- Carries three fuses and their terminals, and covers a switch whose line side stays live at off. 600 V, 30 A.
- Datum: centre of the front face; Y along the fuses, Z across. Poles at Z 0, ±50 mm.
- Fuses: 127 x 20.6 mm, axes 19.8 mm forward, with a groove 3.2 mm wide and 15.6 mm in diameter at Y 60.1. Plain caps must not seat.
- Clips at Y ±52.5, lips 28.4 mm forward.
- Straps 13 x 3 mm, fixed at Y 38; nuts behind them at Y 52.5 and 76.
- Lugs 18 mm wide: nut at Y −52.5, screw from behind at −72.5. No current joint may grip the deck.
- Switch: posts 4 mm back at Y −50 and 42, Z ±75; floor 64 mm back; line terminals at Y −39; arc chutes from Y −13, needing a vent. Line straps, 13 x 3 mm, lie on the floor and run from the terminals to under the chutes. Walls at Z ±25 and ±75 are 4.6 mm thick at the floor and 2.5 mm at the top.
- An 18 mm crossbar at Y 64, 42.9 mm back, lies in open-topped bearings at Z ±25 and ±75.
- Toggle parts start at Z 81.
- 1,000 yearly.

Fuse seat, live-side cover and bearing caps all have to insulate near hot fuses and arc gas. One compression moulding in BMC, a thermoset, does all three. Every feature lies along the draw, with 1 degree of draft on the walls.

- **Fuse rejection:** a rib 22 mm high at Y 60.1 has a 16 mm gap that fits the groove. A plain 20.6 mm cap rests on its corners, about 8 mm above the seat.
- **Phases:** barriers 30 mm high stand taller than the clips' lips.
- **Live side:** a skirt and three baffles reach to 0.3 mm from the switch floor and shut in the line terminals. The baffles also keep arc gas from them; it leaves through slots of 30 x 4 mm.
- **Crossbar:** four tongues reach down and close its bearings.
- **Joints:** nuts sit loose in 10 mm pockets, so the moulding, which would relax, is never in their grip.
- **Lugs:** low ribs stop them turning.

The model, in CadQuery:

```python
"""Deck. It carries the fuses, shuts in the live side of the switch and caps the crossbar's bearings.

The brief's Y is drawn along x and its Z along y; the front face is z = 0, and +z points forward."""

import math

import cadquery as cq

CLEAR_M5 = 5.5
PILOT = 3.8  # for thread-cutting screws 4.8 in thermoset
WALL = 4  # of the mouldings
POLE_PITCH = 50
POLES = (-POLE_PITCH, 0, POLE_PITCH)
WALLS = [POLE_PITCH * k for k in (-1.5, -0.5, 0.5, 1.5)]
CELL_H = 60
BASE_Y = 84
POST_Y = (-50, 42)
DECK_SCREWS = [(y, z) for y in POST_Y for z in (WALLS[0], WALLS[-1])]
BAR_Y, BAR_D, BEARING_D, THROW, WIPE = 64, 18, 18.3, 26, 7.5  # the crossbar turns by THROW, the arms give by WIPE
ARM_PIVOT = cq.Vector(14, 14)
ARM_NOSE = cq.Vector(49, 4)
PAD_T = 2
STRAP_T = 3
STRAP_W = 13


def turned(v, angle):
    """A vector turned about z, in degrees."""
    c, s = math.cos(math.radians(angle)), math.sin(math.radians(angle))
    return cq.Vector(v.x * c - v.y * s, v.x * s + v.y * c)


NOSE_ON = turned(ARM_PIVOT, -THROW) + turned(ARM_NOSE - ARM_PIVOT, WIPE - THROW)
BAR_H = STRAP_T + 2 * PAD_T - NOSE_ON.y
BAFFLE_Y = -19
SLOT_PLAY = 0.3
GROOVE_Y = 60.1
GROOVE_D = 15.6
FIXING_Y, CLIP_Y, LINK_Y = 38, 52.5, 76
CLIP_W = 11
LUG_W = 18
LUG_SCREW = -20


def rounded(length, width, radius):
    """A rectangle with rounded corners."""
    return cq.Sketch().rect(length, width).vertices().fillet(radius)


def pockets(d, depth, places):
    """Blind holes in a moulding, with draft."""
    draft = math.degrees(math.atan(1 / 100))
    return cq.Workplane("XY").pushPoints(places).circle(d / 2).extrude(-depth, taper=draft)


under, width, drop = cq.Plane.XY((0, 0, -WALL)), 2 * WALLS[-1], CELL_H - SLOT_PLAY
nuts, fixings = [(y, z) for y in (-CLIP_Y, CLIP_Y, LINK_Y) for z in POLES], [(FIXING_Y, z) for z in POLES]

deck = cq.Workplane("XY").placeSketch(rounded(2 * BASE_Y + 2, width + 10, 3)).extrude(-WALL, taper=1)

# Two ribs across the link side: the low one squares the clips, the high one enters the groove of a class R cap and keeps other fuses out
for y, high, slot in ((CLIP_Y - CLIP_W / 2 - 1.5, 11, STRAP_W + SLOT_PLAY), (GROOVE_Y, 22, GROOVE_D + 0.4)):
    rib = (
        cq.Sketch()
        .push([(y, 0)])
        .rect(2.8, width - 12)
        .reset()
        .push([(y, z) for z in POLES])
        .rect(4, slot, mode="s")
        .reset()
    )
    deck = deck.union(cq.Workplane("XY").placeSketch(rib).extrude(high, taper=1))

# barriers between the fuses, and toward the toggle
deck = deck.union(
    cq.Workplane("XY")
    .pushPoints([(0, z) for z in (*WALLS[1:3], WALLS[-1] - 7)])
    .placeSketch(rounded(2 * BASE_Y - 4, 3.6, 1.5))
    .extrude(30, taper=1)
)

# ribs keep the lugs from turning
deck = deck.union(
    cq.Workplane("XY")
    .pushPoints([(-CLIP_Y - 10, z + side * (LUG_W + 3.3) / 2) for z in POLES for side in (-1, 1)])
    .placeSketch(rounded(28, 3, 1))
    .extrude(2.5, taper=1)
)

deck = deck.union(cq.Workplane(under).pushPoints(nuts).circle(7.5).extrude(-3.5, taper=1))
deck = deck.union(cq.Workplane(under).pushPoints(fixings).circle(5.5).extrude(-9.5, taper=1))

# each line terminal has a cell of its own, between a skirt and a baffle that keeps the arc gas from it
deck = deck.union(
    cq.Workplane(under)
    .pushPoints([(2 - BASE_Y, 0)])
    .placeSketch(rounded(4, width + 4, 1.5))
    .extrude(-drop, taper=1)
)
deck = deck.union(
    cq.Workplane(under)
    .pushPoints([(BAFFLE_Y, z) for z in POLES])
    .placeSketch(rounded(4, POLE_PITCH - 3.1, 1.5))
    .extrude(-drop, taper=1)
)
deck = deck.cut(
    cq.Workplane("XY", origin=(0, 0, STRAP_T + SLOT_PLAY - CELL_H - WALL))
    .pushPoints([(BAFFLE_Y, z) for z in POLES])
    .rect(6, STRAP_W + 2 * SLOT_PLAY)
    .extrude(-STRAP_T - 1, taper=-1)
)

# the chutes vent on the load side
deck = deck.cut(
    cq.Workplane("XY")
    .pushPoints([(BAFFLE_Y + 5, z) for z in POLES])
    .slot2D(30, 4, 90)
    .extrude(-WALL, taper=-1)
)

# tongues close the bearings
deck = deck.union(
    cq.Workplane(under)
    .pushPoints([(BAR_Y, z) for z in WALLS])
    .rect(BAR_D + 1, 3.6)
    .extrude(BAR_H + 6 - CELL_H, taper=1)
)
deck = deck.cut(
    cq.Workplane("XZ", origin=(BAR_Y, 0, BAR_H - CELL_H - WALL))
    .circle(BEARING_D / 2)
    .extrude(2 * POLE_PITCH, both=True)
)

deck = deck.cut(pockets(10, 5, nuts)).cut(pockets(PILOT + 0.1, 11, fixings))
deck = deck.pushPoints([*DECK_SCREWS, *[(LUG_SCREW - CLIP_Y, z) for z in POLES]]).hole(CLEAR_M5)

result = deck
```
